A robotic mower's top plate must lift off its box in one piece, and this part joins the plate to one side wall; two are needed a year. Taking the wall's top inside edge at mid-length as datum, four M5 screws come through the 3 mm wall from outside, at 145 mm either way and 21 mm down, and at 63 mm either way and 9 mm down, and nobody can hold a nut inside. The plate above is 10 mm plastic, solid for 17 mm in from the wall and pocketed beyond; the box is 314 mm long inside, corner posts end 31 mm below the plate, and someone may lift the whole mower, 130 N, by one side of the plate.

The part has to turn a corner between wall and plate, so stock 6063 angle does the job with a saw and a drill jig. The legs are 20 and 30 mm, 2 mm thick. The 30 mm leg lies on the wall, takes the lower screws at 21 mm and still clears the posts by 1 mm. At 308 mm the rail leaves 3 mm free at each end of the box.

Nobody can reach a nut, so the wall leg has four reamed 6.4 mm holes for M5 clinch nuts, which stay with the rail. Five 4 mm holes at 68 mm pitch take tapping screws up into the plate. They lie 12 mm from the wall, inside the solid 17 mm strip. With the whole mower hanging on one rail, each tapping screw carries on average 130/5 = 26 N and each wall screw 33 N.

The part in build123d (millimetres):

```python
"""Lid rail, drawn upside down: the origin is the wall's top inside edge at mid-length, X runs along the wall, Y into the box and Z down."""

from build123d import *

CLINCH_HOLE = 6.4
TAPPER_CLEAR = 4
BOX_FRONT = -170
BOX_REAR = 150
BOX_TOP = 186
CORNER_INSET = 15
RAIL_Z = 165
RAIL_MID_PITCH, RAIL_MID_Z = 126, 177  # the two upper screws, nearer the middle of the wall
RAIL_W, RAIL_H, RAIL_T, RAIL_L = 20, 30, 2, 308
RAIL_SCREW_PITCH, RAIL_SCREW_COUNT, RAIL_SCREW_IN = 68, 5, 12
SIDES = (-1, 1)
BASE = (Align.CENTER, Align.CENTER, Align.MIN)
CORNER_Y = (BOX_FRONT + CORNER_INSET, BOX_REAR - CORNER_INSET)
RAIL_Y = sum(CORNER_Y) / 2
RAIL_SCREWS = [(y, RAIL_Z) for y in CORNER_Y] + [(RAIL_Y + s * RAIL_MID_PITCH / 2, RAIL_MID_Z) for s in SIDES]
RAIL_NUTS = [(y - RAIL_Y, BOX_TOP - z) for y, z in RAIL_SCREWS]
RAIL_HOLES = [(k - (RAIL_SCREW_COUNT - 1) / 2) * RAIL_SCREW_PITCH for k in range(RAIL_SCREW_COUNT)]

with BuildPart() as rail:
    with BuildSketch(Plane.YZ):
        Polygon((0, 0), (RAIL_W, 0), (RAIL_W, RAIL_T), (RAIL_T, RAIL_T), (RAIL_T, RAIL_H), (0, RAIL_H), align=None)
    extrude(amount=RAIL_L / 2, both=True)
    with Locations(*[(u, RAIL_SCREW_IN) for u in RAIL_HOLES]):
        Cylinder(TAPPER_CLEAR / 2, RAIL_T, align=BASE, mode=Mode.SUBTRACT)
    with BuildSketch(Plane.XZ):
        with Locations(*RAIL_NUTS):
            Circle(CLINCH_HOLE / 2)
    extrude(amount=-RAIL_T, mode=Mode.SUBTRACT)

result = rail.part
```
